This part hangs a track's drive motor under a 4 mm plywood board. Take the gearbox's front face and the board's underside as datums. The shaft's axis is 23 mm below the board, and the floor 41 mm below the axis. The gearbox is 37 mm across, with an M14 bush 8 mm long that takes a 4 mm nut, and two M3 threads 31 mm apart, level with the shaft. The board has 3.4 mm holes 12 and 27 mm behind the face, on the shaft's line, and 3 mm pins 19.5 mm behind it, 14 mm to each side.

The wheel's middle is 27.5 mm ahead of the face. It can take 45 N upward and 40 N fore and aft, and the motor stalls at 0.9 N m. The axle must stay square. Dusty indoor floors; 20 a year.

One bent angle joins the two datums: a foot under the board and a wall in front of the gearbox. It is laser-cut from 1.5 mm S355, bent once and zinc-plated. The worst upward load gives 45 × 27.5 = 1.24 N m at the bend; across 40 mm of width that is 82 MPa.

The wall has a 14.3 mm hole for the bush and two 3.4 mm holes for the face screws, which take the motor's reaction. It reaches 20 mm past the axis and is rounded by 16 mm.

Between gearbox and foot 3 mm remains, enough for ordinary 2.4 mm screw heads. The fore-and-aft pull tries to twist the foot, so two pin holes 28 mm apart hold it square with 40 × 47 / 28 = 67 N each. They are drilled after bending, from the wall, and have a small lead-in.

The part in CadQuery (millimetres):

```python
"""Motor bracket, drawn upside down: z = 0 is the board's underside and +z points to the floor; x = 0 is the gearbox's front face and +x points to the wheel."""

import cadquery as cq

SIDES = (-1, 1)
M3_CLEAR = 3.4
DOWEL_D = 3
DOWEL_LEAD_IN = 3.6
FACE_HOLES = [(0, j * 15.5) for j in SIDES]
BUSH_HOLE = 14.3
BRACKET_T, BRACKET_W, BRACKET_H, BRACKET_FOOT = 1.5, 40, 23, 34
BRACKET_HOLES = (12, 27)  # behind the gearbox face
BRACKET_DOWELS = [(-sum(BRACKET_HOLES) / 2, j * 14) for j in SIDES]


def angle_section(foot, height, t, radius):
    """A bent angle: the foot runs back along -x on z = 0, the wall stands from x = 0 to t."""
    return (
        cq.Workplane("XZ")
        .moveTo(-foot, 0)
        .lineTo(-radius, 0)
        .tangentArcPoint((t, radius + t), relative=False)
        .lineTo(t, height)
        .lineTo(0, height)
        .lineTo(0, radius + t)
        .tangentArcPoint((-radius, t), relative=False)
        .lineTo(-foot, t)
        .close()
    )


def motor_opening(t, height):
    """For a gearmotor's bush and face screws."""
    return (
        cq.Workplane("YZ", origin=(0, 0, height))
        .circle(BUSH_HOLE / 2)
        .pushPoints([(y, x) for x, y in FACE_HOLES])
        .circle(M3_CLEAR / 2)
        .extrude(t)
    )


def angle_bracket(t, top, corner, opening, dowels, height=BRACKET_H):
    """The wall stands `top` above the middle of its opening."""
    return (
        angle_section(BRACKET_FOOT, height + top, t, t)
        .extrude(BRACKET_W / 2, both=True)
        .edges("|X and >Z")
        .fillet(corner)
        .edges("|Z and <X")
        .fillet(3)
        .cut(opening)
        .copyWorkplane(cq.Workplane("XY", origin=(0, 0, t)))
        .pushPoints([(-d, 0) for d in BRACKET_HOLES])
        .hole(M3_CLEAR)
        .pushPoints(dowels)
        .cskHole(DOWEL_D, DOWEL_LEAD_IN, 90)
    )


def make_motor_bracket():
    opening = motor_opening(BRACKET_T, BRACKET_H)
    return angle_bracket(BRACKET_T, BRACKET_W / 2, 16, opening, BRACKET_DOWELS)


result = make_motor_bracket()
```
